A rotor, a steel cup with a magnet ring of 52.1 mm bore or more, drops over a magnetizing head and lands on this part. It must guide the ring on, never catch it coming off, and clamp the laminated core below. It mustn't carry flux from pole to pole.

Depths are from the landing face. Cast resin, 52 mm across with a 32 mm hole, reaches up to 1.6. The core's top is at 5.5, with a 28 mm bore and 52 mm pole faces. The hub's top is at 7: 27.9 mm across, 20 mm bore, with six M1.6 threads 4 mm deep, evenly spaced on a 24.4 mm circle. The rotor's 19 mm boss, with a 2 mm radius at its root, enters that bore.

Push and pull reach 300 N, thousands of times. Quantity: 60 a year.

It has to be non-magnetic and stand rotors landing on it, so it is turned from 303 stainless steel.

The rim is 51.7 mm across, 0.15 mm inside the pole faces, with a 0.4 mm chamfer to lead the ring on. It is 1.5 mm thick and clears the resin by 0.1 mm, so the load goes into the core. A 31.6 mm boss bears on the core at 5.5 mm depth: 300 N on 168 mm2 is 1.8 MPa.

A 27.9 mm spigot goes 1 mm into the core's bore and centres the cap. It ends 0.5 mm above the hub, so the screws squeeze the core and not the hub. If they took the whole pull alone, they would see 300 / (6 × 1.27) = 39 MPa.

The 20 mm bore opens in a cone to 28 mm, which guides the rotor's boss and clears its root. The screw heads sit in 4 mm deep counterbores, below the cone's surface.

CAD program (OpenSCAD, mm):

```openscad
// Head cap. Top face on z = 0. The boss bears on the core, the spigot centres in its bore.

$fn = 96;

CLEAR = 1.8;  // clearance hole for an M1.6 screw
EDGE = 0.4;
HEAD_D = 52;
HEAD_H = 37;
BORE_D = 20;
CORE_Z = 13.5;
LAYER_H = 6;
CORE_BORE = 28;
CORE_H = 3 * LAYER_H;
CAP_D = HEAD_D - 0.3;  // the rim stays inside the pole faces
CAP_RIM = 1.5;
CAP_H = 6.5;
CAP_MOUTH = 28;
CAP_CONE = 2.5;
CAP_BOSS = HEAD_H - CORE_Z - CORE_H;
CAP_SCREWS = [for (i = [0:5]) polar(12.2, 60 * i)];
CAP_BORE = 3.2;
CAP_SINK = 4;
HUB_D = CORE_BORE - 0.1;
SHOULDER_D = 32;
BOSS_D = SHOULDER_D - 0.4;
eps = 0.01;

function polar(r, angle) = [r * cos(angle), r * sin(angle)];

module body() {
    rotate_extrude()
        polygon([
            [BORE_D / 2, -CAP_H],
            [HUB_D / 2, -CAP_H],
            [HUB_D / 2, -CAP_BOSS],
            [BOSS_D / 2, -CAP_BOSS],
            [BOSS_D / 2, -CAP_RIM],
            [CAP_D / 2, -CAP_RIM],
            [CAP_D / 2, -EDGE],
            [CAP_D / 2 - EDGE, 0],
            [CAP_MOUTH / 2, 0],
            [BORE_D / 2, -CAP_CONE]
        ]);
}

module screw_hole() {
    translate([0, 0, -CAP_H - eps])
        cylinder(d = CLEAR, h = CAP_H + 2 * eps);
    translate([0, 0, -CAP_SINK])
        cylinder(d = CAP_BORE, h = CAP_SINK + eps);
}

module cap() {
    difference() {
        body();
        for (p = CAP_SCREWS)
            translate(p) screw_hole();
    }
}

cap();
```
